One of two opposed jaws that grip a syringe piston on a dispenser's carriage; each takes half of a 45 N stall pull while the syringe fills. From its pivot, a 2.5 mm pin with 2.65 mm under its head, the piston's axis lies 4.7 mm inward and 0.7 mm above the carriage's bed; the piston has a 4.5 mm neck and a 7.5 mm collar, whose underside must be caught 22 mm ahead, beyond the bed's end at 21.4 mm. A spring between the two jaws (3.2 mm inside) pushes outward with 4.1 N, 11.7 mm behind the pivot and 5.7 mm above the bed, and a cam, which reaches down to 6.2 mm above the bed, pushes the same place inward to swing the jaw open by 5.7°. Sometimes the shut jaw comes down on a collar and must snap over it; with no neck between the hooks, a stop on the carriage halts the jaw 0.7° further in than on the neck. The syringe can sit 0.1 mm off centre to either side. Annual quantity: 8,000.

The pull tries to open the jaw, so the levers come first. The neck's collar bears about 2.1 mm inside the pivot: 22.5 N × 2.1 = 47 N mm at stall, against the spring's 4.1 × 11.7 = 48. It holds, with friction as the only reserve.

PBT-GF30, injection moulded, suits this small, stiff shape. The arm is 2.8 × 2.5 mm; next to the hook it sees about 30 MPa at stall, mostly from bending. The pivot hole is 2.65 mm.

The hook is 3 mm long and 5 wide, with a round seat of the neck's 4.5 mm that spans 96°. Open by 5.7°, its lips stand 3.7 mm from the axis and clear the neck by 1.4. Beyond a 0.3 mm land the seat widens in a 38° cone to a radius of 4.36 mm, to spread the jaws over a collar met from above. The empty jaw shuts 0.7° further, which brings the cone's rim to 4.05 mm from the axis. That is 0.3 more than the collar's 3.75, enough for a syringe that sits 0.1 off centre. With a 0.6 mm land the shut rim would stand at 3.82 mm, only 0.07 outside the collar, which could then land on the hook's flat end and not spread the jaws. A 45° cone would clear the collar too, but the collar rides on the hook's corners, and with friction of 0.2 the snap would take about 42 N, nearly the stall force, against 23 N at 38°.

At the tail a tab rises 8.9 mm to meet the cam, and a nib of 2.9 mm centres the spring.

CAD program (FreeCAD, mm):

```python
"""Right jaw. Pivot at the origin, underside at Z = 0, which lies 0.05 above the bed, hook toward +X. Drawn with Y outward, then mirrored, so the finished jaw's outside faces -Y. The hook wraps the piston's neck, and its cone snaps over a collar that it meets shut; the short HOOK_LAND keeps the cone's rim outside that collar.
The spring's 48 N mm just outweigh the opening moment of the pull, 47 N mm at stall, without help from friction."""

import math
import FreeCAD as App
import Part
from FreeCAD import Vector

AXIS_Y = 26
COLLAR_T = 2
COLLAR_PLAY = 0.6
NECK_D = 4.5
ANVIL_X = 162.8
BED_Y = 25.3
PIVOT_X = 144
PIVOT_Z = 4.7
PIVOT_HOLE = 2.65
JAW_Y = BED_Y + 0.05
JAW_T = 2.5
ARM_IN = 0.4
ARM_OUT = 2.4
HOOK_L, HOOK_H, HOOK_LAND, HOOK_LIP, HOOK_RAMP = 3, 5, 0.3, 1.5, 38
JAW_TAIL, TAB_W, TAB_T, TAB_H, TAB_R, NIB_H, NIB_D, NIB_L = 11.7, 3.6, 2, 8.9, 0.6, 5.7, 2.9, 1.2


def tan(degrees):
    return math.tan(math.radians(degrees))


HOOK = ANVIL_X + COLLAR_T + 2 * COLLAR_PLAY - PIVOT_X  # where the hook catches the piston collar
side = -1

axis, ramp = AXIS_Y - JAW_Y, HOOK_L - HOOK_LAND

arm = Part.makeBox(JAW_TAIL + TAB_W / 2 + HOOK + 1, ARM_IN + ARM_OUT, JAW_T,
                   Vector(-JAW_TAIL - TAB_W / 2, -ARM_IN, 0))
points = [Vector(-5, 0, 0), Vector(-1.4, -ARM_OUT, 0), Vector(1.4, -ARM_OUT, 0), Vector(5, 0, 0)]
boss = Part.Face(Part.makePolygon(points + points[:1])).extrude(Vector(0, 0, JAW_T))
pivot_hole = Part.makeCylinder(PIVOT_HOLE / 2, JAW_T + 2, Vector(0, 0, -1))

# tab for the lock's cam and the spring
tab = Part.makeBox(TAB_W, TAB_T, TAB_H, Vector(-JAW_TAIL - TAB_W / 2, ARM_OUT - TAB_T, 0))
corners = [e for e in tab.Edges
           if abs(e.CenterOfMass.y - ARM_OUT) < 1e-6 and abs(e.CenterOfMass.z - TAB_H / 2) < 1e-6]
tab = tab.makeFillet(TAB_R, corners)
nib = Part.makeCone(NIB_D / 2, NIB_D / 2 - 0.2, NIB_L,
                    Vector(-JAW_TAIL, ARM_OUT - TAB_T, NIB_H), Vector(0, -1, 0))

hook = Part.makeBox(HOOK_L, PIVOT_Z + ARM_OUT - HOOK_LIP, HOOK_H,
                    Vector(HOOK, HOOK_LIP - PIVOT_Z, axis - HOOK_H / 2))
neck = Part.makeCylinder(NECK_D / 2, HOOK_LAND, Vector(HOOK, -PIVOT_Z, axis), Vector(1, 0, 0))
cone = Part.makeCone(NECK_D / 2, NECK_D / 2 + ramp * tan(HOOK_RAMP), ramp,
                     Vector(HOOK + HOOK_LAND, -PIVOT_Z, axis), Vector(1, 0, 0))
hook = hook.cut(neck).cut(cone)

jaw = arm.multiFuse([boss, tab, nib, hook]).cut(pivot_hole).removeSplitter()

result = jaw if side > 0 else jaw.mirror(Vector(0, 0, 0), Vector(0, 1, 0))
Part.show(result)
```
